- The job: be the first thing on a robot vacuum cleaner's bumper to touch furniture, and leave no marks.
- Datum: the robot's axis at the floor, bearings from straight ahead.
- It lies on the bumper's outer face, a cone of radius 170.9 mm at 20 mm height and almost upright. It is glued there, to PC-ABS.
- The bumper's lower edge arches up to 21.5 mm across the nose, where x exceeds 157 mm, to clear sills. Nothing may hang below it.
- A wall sensor's flared eye begins near bearing -76 degrees and 24 mm height; keep out of it.
- The body may be 380 mm across at most.
- Knocks: 3.6 kg at 0.3 m/s, many times a day.
- Yearly need: 100,000.

Chair legs and skirting boards should meet rubber before hard plastic, so the band stands 2.2 mm proud of the bumper. That makes its radius 173.1 mm, well inside the 380 mm limit.

At full height it runs from 20 to 28 mm and spans 72.5 degrees to each side, about 430 mm along the arc. There the right side stops at least 10 mm short of the wall sensor's eye, and the left side matches it. If the whole band ended there, it would reach 165 mm to each side, and the bare bumper beyond it 171 mm. A skirting board met at less than about 8 degrees, or a chair leg grazed by the outermost 6 mm, would then touch hard plastic first, though at under 0.1 m/s into the face. So a strip from 20 to 23 mm height carries the band on at both ends to 90 degrees, 52 mm further. It passes 1 mm under the eye and reaches 173 mm to each side, so rubber touches first there too. Both outer edges are bevelled, 0.6 by 0.8 mm, so they do not catch and peel. A square end would be a step 2.2 mm high, and a chair leg would catch and peel it as the robot turns against the leg. So the outer face slopes down to 0.5 mm thickness over the last 5 mm of each strip. The full-height part slopes down in the same way where it stops above the strip, as a leaning leg could catch it there. Across the nose the lower edge is cut to the bumper's arch, so it takes nothing from the sill clearance; the lower bevel is lost there.

EPDM stays elastic with age. Its usual filler, carbon black, rubs off on light skirting, so the compound is a non-marking one, filled with silica or clay and cured with peroxide, as sulphur cures can stain paint. Glue hardly holds on bare EPDM, so the band's back is cleaned and primed first. The section is solid and simple, so it is compression moulded, already curved to the bumper; a straight strip would pull at its ends.

The part in build123d (millimetres):

```python
"""Bumper band."""

from build123d import *

DRAFT = 0.6
RADIUS = 171
BELLY = 10
SHOULDER_RADIUS, SHOULDER_Z = 170.4, 72
LEDGE_RADIUS, LEDGE_Z = 152, 16.3
CHIN_RADIUS = 141  # foot of the 30 degree ramp that lifts the nose over a 20 mm sill
BUMPER_Z = 14
ARCH_Z, ARCH_BACK = 21.5, 4  # the arch in its lower edge clears sills and the dock's contacts
BAND_ANGLE, BAND_Z, BAND_TOP, BAND_THICK = 72.5, 20, 28, 2.2
TAIL_ANGLE, TAIL_TOP = 90, 23  # a low strip carries the band on at each end, under the wall sensor's eye
END_RUN, END_THICK = 5, 0.5  # the ends slope down, so that chair legs don't peel them
ACROSS = Plane((0, 0, 0), x_dir=(1, 0, 0), z_dir=(0, -1, 0))  # sketch in x and z; its z is -y


def outline(points, corner=0):
    if sum(a[0] * b[1] - b[0] * a[1] for a, b in zip(points, [*points[1:], points[0]])) < 0:
        points = points[::-1]
    face = Face(Wire.make_polygon(points))
    return face.fillet_2d(corner, face.vertices()) if corner else face


def prism(face, z0, z1, draft=DRAFT, on=Plane.XY):
    """An outline drawn from z0 to z1; the draft narrows it on the way."""
    body = Solid.extrude(face.faces()[0].moved(Location((0, 0, z0))), (0, 0, z1 - z0))
    if draft:
        walls = [f for f in body.faces() if abs(f.normal_at().Z) < 0.5]
        body = body.draft(walls, Plane((0, 0, z0), z_dir=(0, 0, z1 - z0)), draft)
    return body.moved(on.location)


def wall_radius(z):
    return RADIUS - (RADIUS - SHOULDER_RADIUS) * (z - BUMPER_Z) / (SHOULDER_Z - BUMPER_Z)


def under_nose(z0, z1, back):
    """The room between two heights under the plane of the nose's ramp, set back by this much."""
    x = lambda z: CHIN_RADIUS - back + (z - BELLY) * (LEDGE_RADIUS - CHIN_RADIUS) / (LEDGE_Z - BELLY)
    return prism(outline([(x(z0), z0), (180, z0), (180, z1), (x(z1), z1)]), -110, 110, 0, ACROSS)


def bumper_arch():
    return under_nose(BUMPER_Z, ARCH_Z, ARCH_BACK)


def past_end(angle, side):
    """All that lies past an end at this bearing, and outside the slope that leads down to it."""
    root = wall_radius((BAND_Z + BAND_TOP) / 2)
    plan = [(root + 9, -END_RUN), (root + BAND_THICK, -END_RUN), (root + END_THICK, 0), (root - 20, 0), (root - 20, 60), (root + 9, 60)]
    return prism(outline([(x, side * y) for x, y in plan]), 0, 40, 0).rotate(Axis.Z, side * angle)


def above_tails():
    """The room over the low strips, whose upper edge is bevelled like the band's."""
    edge = wall_radius(TAIL_TOP) + BAND_THICK
    section = [(edge - 10, TAIL_TOP), (edge - 0.6, TAIL_TOP), (edge + 0.6, TAIL_TOP - 1.6), (edge + 0.6, BAND_TOP + 2), (edge - 10, BAND_TOP + 2)]
    return Solid.revolve(Face(Wire.make_polygon([(-r, 0, z) for r, z in section])), 360, Axis.Z)


with BuildPart() as band:
    low, high = wall_radius(BAND_Z), wall_radius(BAND_TOP)
    with BuildSketch(Plane.XZ.rotated((0, 0, -TAIL_ANGLE - 1))):  # a degree too long at each end, and cut to length below
        Polygon((low, BAND_Z), (low + BAND_THICK - 0.6, BAND_Z), (low + BAND_THICK, BAND_Z + 0.8), (high + BAND_THICK, BAND_TOP - 0.8),
                (high + BAND_THICK - 0.6, BAND_TOP), (high, BAND_TOP), align=None)
    revolve(revolution_arc=2 * (TAIL_ANGLE + 1))
    add(bumper_arch(), mode=Mode.SUBTRACT)
    add([past_end(BAND_ANGLE, s) & above_tails() for s in (1, -1)], mode=Mode.SUBTRACT)
    add([past_end(TAIL_ANGLE, s) for s in (1, -1)], mode=Mode.SUBTRACT)

result = band.part
```
